Two legs of a folding table have to be held parallel by a cross piece, high and low. The same piece serves at both places.

- The legs' facing sides are 355 mm apart. Each leg is 40 mm wide and 28 thick, in teak, and the piece meets the middle of its width.
- A sideways push on the top bends each joint with 17 N·m, in the plane of the frame.
- A second pair of legs, also 40 mm wide, pivots between these two. The low stretcher's centre is 260 mm from that pivot. When folded, the second pair comes to rest on it, and must close to within 10° of the first.
- The joint must hold if the glue lets go, and nothing may show on the legs' outer faces.
- Rain, frost and sun, with no coating to renew.
- Two a table: 6,000 a year.

The joint needs depth along the leg, while folding wants little depth across it. So the 40 × 28 mm section lies with its 40 mm along the leg. The second pair of legs then stops at (20 + 14) mm, 240 mm from the pivot, which is 8.1°.

Each end has a tenon 34 mm wide, 14 thick and 22 long, with round edges to fill a routed mortise. It is blind, about 6 mm short of the leg's outer face. Its section modulus is about 2,100 mm³, so 17 N·m gives 8 MPa.

A 6 mm hole crosses each tenon, 8 mm from the shoulder. A peg through leg and tenon holds the joint even if the glue fails.

The piece is teak, like the legs, sawn from moulded stock with 2 mm rounded edges; only the ends are then routed. The 355 mm between shoulders sets the frame's width, so that is the length to hold closely. A 1 mm chamfer helps the tenons in.

CAD program (CadQuery, mm):

```python
"""Outer stretcher."""

import cadquery as cq

OUTER, INNER = (-1, 1)  # the two pairs of legs; the inner pivots between the outer
LEG_TENON = (34, 14, 22)
LEAD_IN = 1
LEG_W = 40
LEG_T = 28
EDGE_R = 2
INNER_SPAN = 294
GAP = 2.5  # between moving wood faces
PEG_HOLE = 6
PEG_INSET = 8
SPAN = {INNER: INNER_SPAN, OUTER: INNER_SPAN + 2 * (LEG_T + GAP)}


def tenons(span, width, thickness, length):
    """The two tenons of a piece that lies along x, with lead-ins."""
    return (
        cq.Workplane("YZ")
        .slot2D(width, thickness)
        .extrude(span / 2 + length, both=True)
        .faces("<X or >X")
        .edges()
        .chamfer(LEAD_IN)
    )


frame = OUTER

pegs = (
    cq.Workplane("XY")
    .rarray(SPAN[frame] + 2 * PEG_INSET, 1, 2, 1)
    .circle(PEG_HOLE / 2)
    .extrude(LEG_T, both=True)
)

result = (
    cq.Workplane("XY")
    .box(SPAN[frame], LEG_W, LEG_T)
    .edges("|X")
    .fillet(EDGE_R)
    .union(tenons(SPAN[frame], *LEG_TENON))
    .cut(pegs)
)
```
